Fixed half of the joint at which a drone's arm folds down. Datum: the joint face on the arm's axis; sizes in mm.
- Behind it: a round root, 36 in diameter, whose end lies 21 behind the face. It has a 3.2 hole in each side for a key screw, level with the axis and 45 behind the face.
- Ahead: the moving half. Its tongue, 11.8 wide and 10 thick, turns on a 5 mm pin of 21 grip, 10 behind the face and 15 below the axis. Its tooth, 11.8 wide and 5 long, enters at the top.
- The arm must stop at 93° down.
- A hand-turned collar, M48 x 3, grips between 16 and 28 behind the face. Everything ahead of that must pass its 44.7 bore, the pin's ends included.
- A plug of 16 x 8 and three leads pass through.
- Load: 132 N of lift, 423 ahead of the face.
- Outdoors, in spray. 1,200 a year.

Nearly every surface is round about the arm's axis, so I turn the part from 7075-T6, then mill the fork and lug. It is hard anodised against spray and wear.

A sleeve 40 mm deep is bonded on the root. Lift puts 132 x 0.464 = 61 N m on its middle, a peak pressure of 6 x 61,000 / (36 x 40²) = 6.4 MPa. A slit lug with an M3 screw pinches the sleeve, and two side screws key it.

The lip ahead of the thread is 43 mm, so the collar passes. Pockets sink the pin's head and clip, so that they clear the collar's bore too. The fork's slot is 12 mm wide, and its floor is cut at 93°, where the tongue lands flat. It has no pad, so the arm must be lowered by hand.

The plug's diagonal is 17.9 mm; the way is 19. A recess 18 mm deep gives the leads room to bend.

The model, in OpenSCAD:

```openscad
// Root hinge. The fixed half: a sleeve on the root, the thread for the collar, and a lip with the fork, whose floor stops the hanging arm.

$fn = 96;
eps = 0.01;

PIVOT_R = 392;
PIVOT_DROP = 15;
JOINT_R = 402;  // where the faces of the hinge halves meet
FOLD = 93;  // the motor's weight swings a hanging arm a little past plumb, against its stop
CLEAR_3 = 3.4;
LEAD_IN = 0.5;
TUBE_BOND = 0.3;
SMALL_CUTTER_R = 3.5;
SAW_D = 50;  // the pinch slits are plunged with a slitting saw
SLIT = 1.5;
EAR_W = 12;
ROOT_IN = 104;
ROOT_LEN = 277;
ROOT_D = 36;
THREAD_D = 48;
THREAD_RUN = 2;
LIP_D = 43;
LIP_LEN = 16;
THREAD_LEN = 12;
SLEEVE_OD = 42;
HINGE_LEN = 61;
SLEEVE_BORE = ROOT_D + TUBE_BOND;
SLEEVE_FLOOR = ROOT_IN + ROOT_LEN - JOINT_R;  // the root is bonded 40 deep, pinched, and keyed by two screws
BAND_D = 43;
LUG_LEN = 8;
LUG_R = 29;
LUG_BOLT = 25.5;
LUG_SAW = [-58, -37];
SIDE_SCREW_X = -45;
WAY_D = 19;  // an XT60 plug passes the way
RECESS_D = 36;
RECESS_DEPTH = 18;
PIVOT_X = PIVOT_R - JOINT_R;
PIN_D = 5;
PIN_FIT = 0.03;
PIN_GRIP = 21;
PIN_END_PLAY = 0.3;
CHEEK_Y = (PIN_GRIP - PIN_END_PLAY) / 2;
CHEEK_REACH = 7.5;
PIN_POCKET_W = 8;  // head and clip lie sunk, under the collar's path
LUG_SPOT_D = 6;
KNUCKLE_R = 5;
TONGUE_W = 12;
TOOTH_W = 12;
TOOTH_LEN = 5;

TO_REAR = [-90, 0, 0];
THROUGH = 2 * HINGE_LEN;

shoulder = -LIP_LEN - THREAD_LEN;
core = THREAD_D / 2 - THREAD_RUN;

// A half section (radius, x) to revolve about X.
module about_x(points) {
    rotate([0, 90, 0]) rotate_extrude() polygon(points);
}

// An outline in (y, z), extruded along +X.
module along_x(length) {
    rotate([90, 0, 90]) linear_extrude(length) children();
}

module lug_outline() {
    offset(r = -SMALL_CUTTER_R) offset(delta = SMALL_CUTTER_R) {
        circle(d = BAND_D);
        translate([-EAR_W / 2, -LUG_R]) square([EAR_W, LUG_R]);
    }
}

module recess_outline() {
    offset(r = 3.5) offset(delta = -3.5)
        difference() {
            circle(d = RECESS_D);
            translate([-LIP_D / 2, KNUCKLE_R - PIVOT_DROP - LIP_D]) square(LIP_D);
        }
}

module body() {
    about_x([
        [WAY_D / 2, 0], [LIP_D / 2 - LEAD_IN, 0], [LIP_D / 2, -LEAD_IN], [LIP_D / 2, -LIP_LEN], [core, -LIP_LEN],
        [THREAD_D / 2, -LIP_LEN - THREAD_RUN], [THREAD_D / 2, shoulder], [SLEEVE_OD / 2, shoulder], [SLEEVE_OD / 2, -HINGE_LEN],
        [SLEEVE_BORE / 2 + LEAD_IN, -HINGE_LEN], [SLEEVE_BORE / 2, LEAD_IN - HINGE_LEN], [SLEEVE_BORE / 2, SLEEVE_FLOOR], [WAY_D / 2, SLEEVE_FLOOR]
    ]);
    translate([-HINGE_LEN, 0, 0]) along_x(LUG_LEN)
        difference() {
            lug_outline();
            circle(r = SLEEVE_OD / 2 - 1);
        }
}

module fork_cuts() {
    // recess
    translate([-RECESS_DEPTH, 0, 0]) along_x(RECESS_DEPTH + eps) recess_outline();

    // front of the cheeks
    translate([PIVOT_X + CHEEK_REACH, -LIP_D / 2, KNUCKLE_R - PIVOT_DROP - LIP_D])
        cube([2 * (-PIVOT_X - CHEEK_REACH), LIP_D, LIP_D + eps]);

    // tongue, down to the stop of the folded arm
    translate([PIVOT_X, 0, -PIVOT_DROP]) rotate([0, FOLD, 0])
        translate([-2 * KNUCKLE_R, -TONGUE_W / 2, -KNUCKLE_R])
            cube([4 * KNUCKLE_R, TONGUE_W, LIP_D]);

    // tooth
    translate([-TOOTH_LEN - LEAD_IN, -TOOTH_W / 2, 0])
        cube([2 * (TOOTH_LEN + LEAD_IN), TOOTH_W, LIP_D]);

    // pockets for the pin's head and clip
    for (side = [0, 1])
        mirror([0, side, 0]) rotate([90, 0, 0]) translate([0, 0, CHEEK_Y])
            linear_extrude(LIP_D / 2) hull()
                for (z = [-LIP_D / 2 - (LIP_D / 2 - PIVOT_DROP), -PIVOT_DROP])
                    translate([PIVOT_X, z]) circle(d = PIN_POCKET_W);

    // pin
    translate([PIVOT_X, 0, -PIVOT_DROP]) rotate(TO_REAR)
        cylinder(d = PIN_D + PIN_FIT, h = THROUGH, center = true);
}

module sleeve_cuts() {
    // side screws
    translate([SIDE_SCREW_X, 0, 0]) rotate(TO_REAR)
        cylinder(d = 3, h = THROUGH, center = true);

    // pinch bolt
    translate([LUG_LEN / 2 - HINGE_LEN, 0, -LUG_BOLT]) rotate(TO_REAR) {
        cylinder(d = 3, h = THROUGH, center = true);
        cylinder(d = CLEAR_3, h = EAR_W);
        translate([0, 0, EAR_W / 2 - eps]) cylinder(d = LUG_SPOT_D, h = EAR_W);
    }

    // pinch slit
    translate([LUG_SAW[0], 0, LUG_SAW[1]]) rotate(TO_REAR)
        cylinder(d = SAW_D, h = SLIT, center = true);
}

difference() {
    body();
    fork_cuts();
    sleeve_cuts();
}
```
